Cardboard dust must stay out of a control cabinet whose doors lie flush in its walls. This part seals one door.

- The door is a flat sheet, 566 wide and 907 mm high. One upper corner is cut off at 45°, 240 mm along each edge. Its other corners have a 2 mm radius.
- Behind it is a flat steel frame. When the door is locked, frame and door are 2 mm apart.
- Measured inward from the door's edge, the frame ends at 14 mm.
- Hinge plates on the door's inside begin 17.5 mm from its edge.
- The seal stays on the door, which swings open 120° for service.
- Two cam locks on one side draw the door shut by hand, so it must close softly.
- Dry, indoors, up to 40 °C.
- Quantity: 400 a year, for 200 cabinets. Each has one door in its left wall and one in its right, and the two are mirror images.

The seal has to live on the 14 mm that door and frame share, in a 2 mm gap. I make it a closed ring of self-adhesive foam, 10 mm wide and 3 mm thick. Locking the door squeezes it by a third, which takes up waviness in the sheets while the locks still turn by hand.

The ring begins 2 mm inside the door's edge, so that it doesn't show or peel when a hand catches the edge. It ends at 12 mm, 2 mm short of the frame's end and 5.5 mm clear of the hinge plates.

It is laser-cut in one piece from sheet. Strip from a roll would waste less foam, but it leaves a joint at every corner, five of them here, and each is a path for dust. A single ring also places itself: the fitter follows the door's outline, sloping corner included.

The adhesive is on one face only, so a ring cut for one door doesn't fit the door opposite: turned over to match the sloping corner, it would stick to the frame. Cut all alike, the 400 rings would serve only half the doors. So 200 are cut with the sheet's adhesive face up, for the right doors, and 200 with it down, for the left ones. The ring is flat, so one outline does for both.

CAD program (CadQuery, mm):

```python
"""Door gasket. The origin lies on the floor, 224 mm behind the door's rear edge; x points to the rear and y up."""

import math
import cadquery as cq

GASKET_T = 3
DOOR_FRONT = -790
DOOR_REAR = -224
DOOR_LOW = 230
DOOR_HIGH = 1137
DOOR_KNEE = 897
DOOR_GASKET = (2, 12)


def door_outline(gap):
    """The door's outline, set out by gap."""
    slant = gap * math.tan(math.radians(22.5))
    points = [
        (DOOR_FRONT - gap, DOOR_LOW - gap),
        (DOOR_REAR + gap, DOOR_LOW - gap),
        (DOOR_REAR + gap, DOOR_HIGH + gap),
        (DOOR_FRONT + DOOR_HIGH - DOOR_KNEE - slant, DOOR_HIGH + gap),
        (DOOR_FRONT - gap, DOOR_KNEE + slant),
    ]
    return cq.Sketch().polygon(points + points[:1]).vertices().fillet(2 + max(gap, 0)).reset()


outside = -DOOR_GASKET[0]
inside = -DOOR_GASKET[1]
t = GASKET_T

opening = cq.Workplane("XY").placeSketch(door_outline(inside)).extrude(t)

result = (
    cq.Workplane("XY")
    .placeSketch(door_outline(outside))
    .extrude(t)  # adhesive on the upper face for a right door, on the lower for a left one
    .cut(opening)
)
```
